The dial of a vacuum gauge and the contact unit in front of it stand on two pillars, 31 mm apart. They must centre both on the movement.

Heights are from the front face of the movement's rear plate.

- **Rear plate:** brass, 1.5 mm thick, 4.5 mm holes. Behind it, the socket comes within 4.5 mm of each hole's axis.
- **Dial:** 0.6 mm thick, back face at 14 mm, holes 6.2 mm.
- **Contact unit:** a plastic foot 3 mm thick, lying on the dial, with one 6.1 mm hole and one slot of the same width.
- **Screws:** M4 x 8 from the front, clamping foot and dial. Both come off at service; the pillars stay.
- **Load:** the contact unit weighs under 0.1 kg, with its centre of mass within 45 mm of the plate. The gauge hangs upright.
- **Environment:** -60 to +60 °C.
- **Number:** 20,000 a year.

Each pillar is a stepped piece turned from brass C260, so that its steps share one axis and carry the movement's position forward to the contacts.

A 4.4 mm shank passes through the plate and is staked to a head of 5.8 mm. The head's 2.9 mm radius clears the socket at 4.5 mm. The body, 7.5 mm thick and 14 mm long, gives the dial its height.

In front, a 6 mm pilot goes through the dial and into the foot. It is 3.3 mm long where dial and foot measure 3.6 mm, so the screw head presses on the foot and not on the pilot. A 0.3 mm chamfer leads it in.

The M4 thread is 9 mm deep, and the screw enters 7.7 mm. The drilling stops at 12 mm, so the metal near the staked end stays solid.

The shank is the weakest section. Each bears half of 1 N x 45 mm, so 22.5 N·mm / 8.4 mm³ = 2.7 MPa.

The model, in OpenSCAD:

```openscad
// Dial standoff. It stands on its staked head, so the front face of the rear plate is at z = 2.1.

$fn = 96;

PLATE_T = 1.5;
LEAD_IN = 0.3;
DIAL_T = 0.6;
STANDOFF_L = 14;
PILOT_D = 6;
FOOT_T = 3;
STANDOFF = [[5.8, 0.6], [4.4, PLATE_T], [7.5, STANDOFF_L], [PILOT_D, DIAL_T + FOOT_T - 0.3]];  // [diameter, length]
STANDOFF_TAP = 9;  // M4
STANDOFF_DRILL = 12;
eps = 0.01;

// Height of the first n steps.
function height(steps, n) = n == 0 ? 0 : steps[n - 1][1] + height(steps, n - 1);

// A round piece that stands on z = 0, with a chamfer at its top end.
module stepped(steps, lead_in) {
    last = len(steps) - 1;
    top = height(steps, len(steps));
    r = steps[last][0] / 2;

    rotate_extrude()
        polygon(concat(
            [[0, 0]],
            [for (n = [0 : last - 1], end = [0, 1]) [steps[n][0] / 2, height(steps, n + end)]],
            [[r, height(steps, last)], [r, top - lead_in], [r - lead_in, top], [0, top]]
        ));
}

// A blind hole that goes down from z = 0.
module hole(d, depth) {
    translate([0, 0, -depth])
        cylinder(d = d, h = depth + eps);
}

difference() {
    stepped(STANDOFF, LEAD_IN);
    translate([0, 0, height(STANDOFF, len(STANDOFF))]) {
        hole(4, STANDOFF_TAP);  // M4
        hole(3.3, STANDOFF_DRILL);
    }
}
```
